Inside a motor's encoder a glass disc turns over a light sensor. This part surrounds the disc, holds the lamp above it and carries the main circuit board. Datum: the encoder base's face, z upward, in mm.

- Disc: 40 across, top at z 5.1; its spindle ends at z 5.5.
- Lamp: can 4.7 across and 5.6 long with a 5.4 flange, aimed down at a track 17.5 from the axis, at 90°. The lens should be within 1 of the disc.
- Main board: 51 across, with an 8.4 hole over the lamp, and three ears of radius 3.5 with 2.7 holes over the base's M2.5 threads.
- Base: M2.5 threads at radius 26 (30°, 150°, 270°); 2.2 holes at radius 24.6 (0°, 240°).
- Sensor board: 24 wide, leaves outward at 90°, top at z 1.3, and swings by 0.4.
- Keep out dust and stray light; up to 90 °C.
- 12,000 a year.

One moulding can do all three jobs. Black polycarbonate blocks stray light and holds its shape at 90 °C.

The ring is 50 across with a 1.6 wall, and at least 3 from the disc's edge even at the bosses. It is 7 high, which lifts the board 1.5 clear of the spindle. The board closes the ring from above. Three bosses let the same M2.5 screws clamp board and ring, and two 2 mm pegs locate it on the base.

A short arm reaches in from the wall and carries a tube, 7.6 across, that passes through the board's hole. The lamp's flange rests on the tube's top at z 11.5, which puts the lens 0.8 above the disc. The arm itself clears the disc by 0.6.

The sensor board needs a way out, so the wall is cut away 24.8 wide and up to z 1.6. That leaves a 0.3 slit over the board, a weak spot against dust like the 0.4 gap round the lamp's tube.

The part in FreeCAD (millimetres):

```python
"""Dust ring. Keeps dust off the disc, carries the main board, and holds the lamp over the track.

Here z counts from the motor's mounting face: the encoder base's face, the brief's datum, lies at z 149.5.
"""

import FreeCAD as App
import Part
from FreeCAD import Vector
from math import cos, radians, sin, tan

CLEAR = {2.5: 2.8, 3: 3.4, 4: 4.5}
BODY_END = 140
REAR_T = 5
REAR_FACE = BODY_END + REAR_T
BASE_T = 4.5
BASE_FACE = REAR_FACE + BASE_T
DISC_Z = 153.6
DISC_GAP = 0.3
TRACK_R = 17.5
RING_D, RING_WALL, RING_H = 50, 1.6, 7
RING_END = BASE_FACE + RING_H
RING_SCREW_R, RING_SCREW_ANGLES, RING_BOSS_D = 26, (30, 150, 270), 5.8
PEG_R = 24.6
PEG_ANGLES = (0, 240)
PEG_D = 2
PEG_H = 2
LAMP_TUBE_D, LAMP_HOLE, LAMP_TUBE_Z, LAMP_Z = 7.6, 4.8, 155.2, 161
SENSOR_HALF = 12
SENSOR_PLAY = 0.4
DETECTOR = (5, 5, 2.5)
SENSOR_TOP = DISC_Z - DISC_GAP - DETECTOR[2]


def slope(angle):
    return tan(radians(angle))


def polar(r, angle):
    return r * cos(radians(angle)), r * sin(radians(angle))


RING_SCREWS = [polar(RING_SCREW_R, a) for a in RING_SCREW_ANGLES]
PEGS = [polar(PEG_R, a) for a in PEG_ANGLES]


def panel(size, radius, z, at=(0, 0)):
    """The outline of a rectangle with rounded corners."""
    x, y = size[0] / 2 - radius, size[1] / 2 - radius
    arcs = []
    for i, (dx, dy) in enumerate([(x, y), (-x, y), (-x, -y), (x, -y)]):
        circle = Part.Circle(Vector(at[0] + dx, at[1] + dy, z), Vector(0, 0, 1), radius)
        arcs.append(Part.Arc(circle, radians(90 * i), radians(90 * (i + 1))))
    edges = []
    for arc, following in zip(arcs, arcs[1:] + arcs[:1]):
        edges.append(arc.toShape())
        edges.append(Part.LineSegment(arc.EndPoint, following.StartPoint).toShape())
    return Part.Wire(edges)


def drafted(d, places, z, amount, angle):
    """Round posts whose walls lean in by the angle (out, if it is negative) as they leave the height z."""
    height = abs(amount)
    direction = Vector(0, 0, 1 if amount > 0 else -1)
    end_r = d / 2 - height * slope(angle)
    return [Part.makeCone(d / 2, end_r, height, Vector(x, y, z), direction) for x, y in places]


outer, inner, lean = RING_D / 2, RING_D / 2 - RING_WALL, RING_H * slope(1)
ring = Part.makeCone(outer - lean, outer, RING_H, Vector(0, 0, BASE_FACE))
ring = ring.cut(Part.makeCone(inner + lean, inner, RING_H, Vector(0, 0, BASE_FACE)))

# the web between the lamp tube and the ring
web_size = (LAMP_TUBE_D + 2, inner + 1 - TRACK_R)
web_at = (0, (inner + 1 + TRACK_R) / 2)
web_lean = (RING_END - LAMP_TUBE_Z) * slope(1)
web = Part.makeLoft([
    panel((web_size[0] - 2 * web_lean, web_size[1] - 2 * web_lean), 0.5 - web_lean, LAMP_TUBE_Z, web_at),
    panel(web_size, 0.5, RING_END, web_at),
], True, True)

posts = drafted(RING_BOSS_D, RING_SCREWS, RING_END, -RING_H, 1)
posts += drafted(PEG_D + 1.2, PEGS, RING_END, -RING_H, 1)
posts += drafted(PEG_D, PEGS, BASE_FACE, -PEG_H, 3)
posts += [web]
posts += drafted(LAMP_TUBE_D, [(0, TRACK_R)], RING_END, LAMP_TUBE_Z - RING_END, 1)
posts += drafted(LAMP_TUBE_D, [(0, TRACK_R)], RING_END, LAMP_Z - RING_END, 1)
part = ring.multiFuse(posts).removeSplitter()

part = part.cut(Part.makeCylinder(LAMP_HOLE / 2, LAMP_Z - LAMP_TUBE_Z, Vector(0, TRACK_R, LAMP_TUBE_Z)))
for hole in drafted(CLEAR[2.5], RING_SCREWS, RING_END, -RING_H, -0.5):
    part = part.cut(hole)

# the sensor board passes under the ring
width, height = 2 * (SENSOR_HALF + SENSOR_PLAY), 2 * (SENSOR_TOP + 0.3 - BASE_FACE)
part = part.cut(Part.makeBox(width, RING_D / 2, height, Vector(-width / 2, outer - RING_D / 4, BASE_FACE - height / 2)))

result = part.removeSplitter()
Part.show(result)
```
